The propeller of a survey drone is clamped on the motor's threaded shaft, and this part does the clamping and finishes the front.
- Shaft: M8 x 1.25. It stands 12.4 mm proud of the washer.
- Washer: 16 mm outside, 8.4 mm inside.
- The propeller is driven by friction alone, with up to 0.95 N m at 6,900 rpm.
- Propellers get changed in the field, with something that fits in a pocket and no special spanner.
- It must run true and add no imbalance.
- It sits in the airstream and gets knocked in grass.
- Yearly need: 200, two to an aircraft.

Friction has to carry 0.95 N m. At a mean radius of 6 mm and a friction of 0.2 that needs 0.95 / (0.2 x 0.006) = 790 N of clamping. Tightening an M8 thread with 3 N m gives about 1,900 N.

That torque comes from a 3 mm bar pushed through a cross hole, 23 mm up. The shank of a small screwdriver will do. It has to be hardened, since 1.5 N m on each side puts about 570 MPa in it. The hole is 3.2 mm, so that the bar goes through by hand: a 3 mm hole would leave it no play, and anodising narrows the hole a little more. The hole goes right through the axis, so it doesn't upset the balance, and it lies beyond the end of the 17.5 mm deep drilling, in solid metal.

The thread is 15 mm deep, so the shaft's 12.4 mm never bottoms before the propeller is tight. The foot is 18 mm across and covers the whole washer. Above it the body is 15 mm and closes in a rounded point, 29 mm high overall, which sheds grass.

All of it is round about one axis, so it is turned from 6061 bar and then cross-drilled. Anodising protects it outdoors.

The model, in CadQuery:

```python
"""Propeller nut."""

import cadquery as cq

PROP_SEAT = 8
NUT_D, NUT_LENGTH, NUT_THREAD, NUT_DRILL, NUT_BAR, NUT_BAR_Z, NUT_NOSE = 18, 29, 15, (6.8, 17.5), 3, 23, 4.85
NUT_PROFILE, NUT_OGIVE, NUT_TIP = [(NUT_D / 2, 0), (NUT_D / 2, 3), (7.5, 4.5), (7.5, 13)], (6.2, 21.5), (3.6, 27.4)  # radius, height

nut = (
    cq.Workplane("XZ")
    .polyline([(0, 0), *NUT_PROFILE])
    .threePointArc(NUT_OGIVE, NUT_TIP)
    .radiusArc((0, NUT_LENGTH), -NUT_NOSE)
    .close()
    .revolve(360, (0, 0), (0, 1))
    .cut(cq.Workplane("XY").circle(PROP_SEAT / 2).extrude(NUT_THREAD))  # M8
    .cut(cq.Workplane("XY").circle(NUT_DRILL[0] / 2).extrude(NUT_DRILL[1]))
    .cut(
        cq.Workplane("XZ")
        .center(0, NUT_BAR_Z)
        .circle((NUT_BAR + 0.2) / 2)
        .extrude(NUT_D / 2, both=True)
    )  # for a tommy bar, with play
)

result = nut
```
